Two clamp jaws swing on this pin, which must stay in place for the clamp's life.

- It crosses a cast zinc yoke 16 mm wide overall. The cheeks are about 1.7 mm thick, with 4.1 mm holes.
- Between the cheeks sit four lugs, each 1.75 mm thick with a 4.1 mm hole. From the middle plane their centres lie 3.3 and 5.2 mm out on both sides. Neighbouring lugs belong to different jaws.
- The jaws press on it in opposite directions with up to 950 N each.
- The jaws must stay free to turn, and the zinc cheeks must not crack during fitting.
- It is fitted from one side with a hand press, while pushing out a 3.9 mm assembly pin.
- Damp surroundings; 20,000 a year.

The load sets the diameter. An outer lug carries about 370 N and lies 1.9 mm from its neighbour, so a 4 mm pin sees 370 × 1.9 / 6.3 = 112 MPa in bending. Soft C10C steel takes that and can still be formed in the press.

A solid tail would need a heavy blow and swell in the hole, which thin zinc may not survive. The tail is therefore hollow, with a 2.6 mm bore and a 0.7 mm wall, and is rolled out to 5.8 mm over the cheek. The bore ends 1.5 mm inside the yoke's face. It stays within the cheek, so the pin is solid wherever a lug bears.

The other end has a flat head, 7 mm across and 2 mm high, with a rounded edge. Cold heading forms head and hollow from wire, and nickel over copper keeps rust away.

CAD program (CadQuery, mm):

```python
"""Rivet. As set; with a tail, the blank whose hollow end stands out that far.

z = 0 is the yoke's outer face under the head; the shank runs down, and the yoke's middle plane is at z = -8.
"""

import cadquery as cq

SMALL_EDGE = 0.5
YOKE_WIDTH = 16
RIVET_D, RIVET_HEAD_D, RIVET_HEAD = 4, 7, 2
RIVET_BORE, RIVET_BORE_DEPTH, RIVET_ROLL_D, RIVET_ROLL = 2.6, 1.5, 5.8, 0.9
RIVET_LEAD = 0.4  # the blank's tail is coned to find the holes
tail = None

r, end = RIVET_D / 2, -YOKE_WIDTH - (tail or RIVET_ROLL)
foot = cq.Workplane("XY", origin=(0, 0, end))
bore = foot.circle(RIVET_BORE / 2).extrude(RIVET_BORE_DEPTH - YOKE_WIDTH - end)

rivet = (
    cq.Workplane("XY")
    .circle(RIVET_HEAD_D / 2)
    .extrude(RIVET_HEAD)
    .faces(">Z")
    .edges()
    .fillet(SMALL_EDGE)
    .union(foot.circle(r).extrude(-end))
)
if tail:
    rivet = rivet.faces("<Z").edges().chamfer(RIVET_LEAD).cut(bore)
else:
    roll = foot.circle(RIVET_ROLL_D / 2).extrude(RIVET_ROLL)
    rivet = rivet.union(roll).cut(bore).faces("<Z").edges().fillet(SMALL_EDGE)

result = rivet
```
